This part closes the inboard side of a robot's hub motor and carries one wheel bearing. It turns with the wheel at up to 190 rpm, in rain and grit. Thirty a year.

z = 0 is the open face of the wheel's drum, positive outboard.

- Drum: bore 108 mm, outside 124 mm, six M4 threads on a 58 mm radius. A rubber tyre sits on it from z = 0.
- Bearing 17 × 35 × 10 mm, held by the axle between z = −1.5 and 8.5. It carries 333 N, and its outer ring turns under that load.
- Shaft seal 17 × 28 × 5 mm, inboard of the bearing.
- O-ring 104 × 1.5 mm, against the drum's bore.
- Magnetic ring, 44 mm outside, 25 bore, 1.7 thick. It faces a fixed reader and must end at z = 10.7.

The robot's body comes as near as z = −9.5. The bearing must run true with the drum, and the motor must open again for repair.

Truth between bearing and drum decides the process. I turn the cover from 6061-T6 bar and cut the spigot, O-ring groove, bearing seat and seal seat in one chucking. The spigot is 107.96 mm across and 6 mm long, a close fit in the 108 bore.

Because the bearing's outer ring turns under its load, a loose seat would let it creep. The seat is therefore 0.02 mm under size.

The hub runs from z = −8 to 9. That leaves 1.5 mm to the body, and the magnetic ring on its 44 mm boss ends at 10.7 as asked. Between hub and spigot the plate is only 4 mm thick, since a milled well removes the rest.

The rim is 130 mm across, so it stands 3 mm above the drum and stops the tyre from creeping inboard. Two M4 threads between the six screw holes let screws jack the cover off against the O-ring's grip.

The model, in build123d:

```python
"""Motor cover."""

import math
from build123d import *

DRUM_BORE = 108
BOSS_D = 44
WELL_D = 100
COVER_D, COVER_T, SPIGOT_L, COVER_HUB, COVER_BOSS = 130, 4, 6, -8, 9
GROOVE_Z, GROOVE_W, GROOVE_D = 2, 2, 105.6  # for an O-ring 104 x 1.5
COVER_SCREW_R = 58
COVER_SCREWS = 6
JACK_AT = 30
INNER_BEARING, INNER_BEARING_Z = (17, 35, 10), -1.5  # 6003-2RS, clearance C3
BEARING_PRESS = 0.02
SEAL, SEAL_Z, LIP_D = (17, 28, 5), -7, 19  # DIN 3760
PLAY = 0.04
LEAD_IN = 0.5
CLEAR = {3: 3.4, 4: 4.5, 5: 5.5, 6: 6.6, 8: 9}  # clearance holes
CUT = Mode.SUBTRACT


def pins(d, z, spots=((0, 0),), mode=Mode.ADD, on=Plane.XY):
    """Cylinders between two heights."""
    with Locations(*[on.location * Pos(x, y, sum(z) / 2) for x, y in spots]):
        Cylinder(d / 2, abs(z[1] - z[0]), mode=mode)


def holes(d, z, spots=((0, 0),), on=Plane.XY):
    pins(d, z, spots, CUT, on)


def polar(radius, count, start=0):
    return [(radius * math.cos(a := math.radians(start + 360 * k / count)), radius * math.sin(a)) for k in range(count)]


def outline(points, on=Plane.XY, rounds=None):
    """A polygon; rounds gives the radius of each corner that has one."""
    with BuildSketch(on) as sketch:
        with BuildLine():
            Polyline(*points, close=True)
        make_face()
        for k, radius in (rounds or {}).items():
            fillet(sketch.vertices().sort_by_distance((*points[k], 0))[0], radius)
    return sketch.sketch


def turned(profile, rounds=None):
    revolve(outline(profile, Plane.XZ, rounds), Axis.Z)


def ring(bore, outside, width, edge=0.0):
    with BuildPart() as part:
        pins(outside, (0, width))
        holes(bore, (0, width))
        if edge:
            chamfer(part.edges().filter_by(GeomType.CIRCLE), edge)
    return part.part


COVER_SEAT = (INNER_BEARING[1] - BEARING_PRESS) / 2
SPIGOT_R = (DRUM_BORE - PLAY) / 2
COVER_BACK = [(LIP_D / 2, COVER_HUB), (BOSS_D / 2 - 1, COVER_HUB), (BOSS_D / 2, COVER_HUB + 1), (BOSS_D / 2, -COVER_T), (COVER_D / 2 - LEAD_IN, -COVER_T), (COVER_D / 2, LEAD_IN - COVER_T)]
COVER_FRONT = [(COVER_D / 2, 0), (SPIGOT_R, 0), (SPIGOT_R, SPIGOT_L - LEAD_IN), (SPIGOT_R - LEAD_IN, SPIGOT_L), (BOSS_D / 2, SPIGOT_L), (BOSS_D / 2, COVER_BOSS)]
COVER_BORE = [(COVER_SEAT + LEAD_IN, COVER_BOSS), (COVER_SEAT, COVER_BOSS - LEAD_IN), (COVER_SEAT, INNER_BEARING_Z),
              (SEAL[1] / 2 + LEAD_IN, INNER_BEARING_Z), (SEAL[1] / 2, INNER_BEARING_Z - LEAD_IN), (SEAL[1] / 2, SEAL_Z), (LIP_D / 2, SEAL_Z)]

with BuildPart() as part:
    turned(COVER_BACK + COVER_FRONT + COVER_BORE)
    with Locations((0, 0, GROOVE_Z)):
        add(ring(GROOVE_D, COVER_D, GROOVE_W), mode=CUT)
    add(ring(BOSS_D, WELL_D, SPIGOT_L), mode=CUT)
    holes(CLEAR[4], (-COVER_T, 0), polar(COVER_SCREW_R, COVER_SCREWS))
    holes(4, (-COVER_T, 0), polar(COVER_SCREW_R, 2, JACK_AT))

result = part.part
```
